This part closes the front of a welded steel cabinet under a printing machine and stiffens it against sidesway.

Datum: middle of the cabinet's front, at its foot.
- It stands between two 50.8 mm square tube posts, inner faces 131.2 mm to each side, 507 mm high. Its foot stands on a steel deck.
- A vertical guide plate lies flat against its outside. Two M6 screws from the front hold the plate's lower end, 46 mm to each side and 378 mm up. The guide's main load goes into a casting above; these screws only steady it.
- A 5 mm round cord enters 95 mm to the right and 32 mm up, in a snap-in strain relief for a 10 mm hole with flats 9 mm apart.
- One person must be able to fit the guide's screws from the front alone.
- 300 a year.

A flat sheet could be welded only at its raw edges. Folding a 20 mm flange back along each post gives a face to weld to and keeps the long edges straight. The sheet then works as a shear panel between the posts.

It is DC01, 1.52 mm thick, laser-cut, folded twice and powder-coated with the stand. Outside it measures 262.4 x 507 mm, the full opening.

An M6 thread has a 1 mm pitch, so this sheet would hold one and a half turns. Two 8.7 mm holes take clinch nuts from behind instead. They sit flush in front, so the guide plate lies flat, and they need no spanner inside.

The cord hole is cut with its two flats, which stop the strain relief from turning.

The model, in FreeCAD:

```python
"""Front skin."""

import math

import FreeCAD as App
import Part
from FreeCAD import Vector

THIN = 1.52
BASE_Z = 124
BASE_H = 76
CAB_Z = BASE_Z + BASE_H
CAB_HALF = 182
CAB_H = 507
TUBE = 50.8
FLANGE = 20
CORD_HOLE = (95, 32)
SLIDE_Z = 520
SLIDE_FOOT = [(-46, 58), (46, 58)]


def rounded_box(width, height, y, radius):
    """A box from y back, with its two upright front edges rounded."""
    box = Part.makeBox(width, FLANGE, height, Vector(-width / 2, y, 0))
    edges = [
        e
        for e in box.Edges
        if e.BoundBox.ZLength > height / 2 and e.BoundBox.YMax < y + FLANGE / 2
    ]
    return box.makeFillet(radius, edges)


def skin(width, height):
    """Folded sheet with a flange along each side."""
    outside = rounded_box(width, height, 0, 2 * THIN)
    inside = rounded_box(width - 2 * THIN, height, THIN, THIN)
    return outside.cut(inside)


def flatted(d, across, depth, point):
    """A round with two flats that sinks into the front at the point."""
    x, z = point
    r = d / 2
    h = across / 2
    w = math.sqrt(r**2 - h**2)
    a = Vector(x + w, 0, z - h)
    b = Vector(x + w, 0, z + h)
    c = Vector(x - w, 0, z + h)
    e = Vector(x - w, 0, z - h)
    wire = Part.Wire(
        [
            Part.Arc(a, Vector(x + r, 0, z), b).toShape(),
            Part.LineSegment(b, c).toShape(),
            Part.Arc(c, Vector(x - r, 0, z), e).toShape(),
            Part.LineSegment(e, a).toShape(),
        ]
    )
    return Part.Face(wire).extrude(Vector(0, depth, 0))


slide_holes = [
    Part.makeCylinder(
        8.7 / 2, THIN, Vector(x, 0, SLIDE_Z - CAB_Z + z), Vector(0, 1, 0)
    )
    for x, z in SLIDE_FOOT
]

result = skin(2 * (CAB_HALF - TUBE), CAB_H)
result = result.cut(flatted(10, 9, THIN, CORD_HOLE))  # for the strain relief
for hole in slide_holes:
    result = result.cut(hole)

Part.show(result)
```
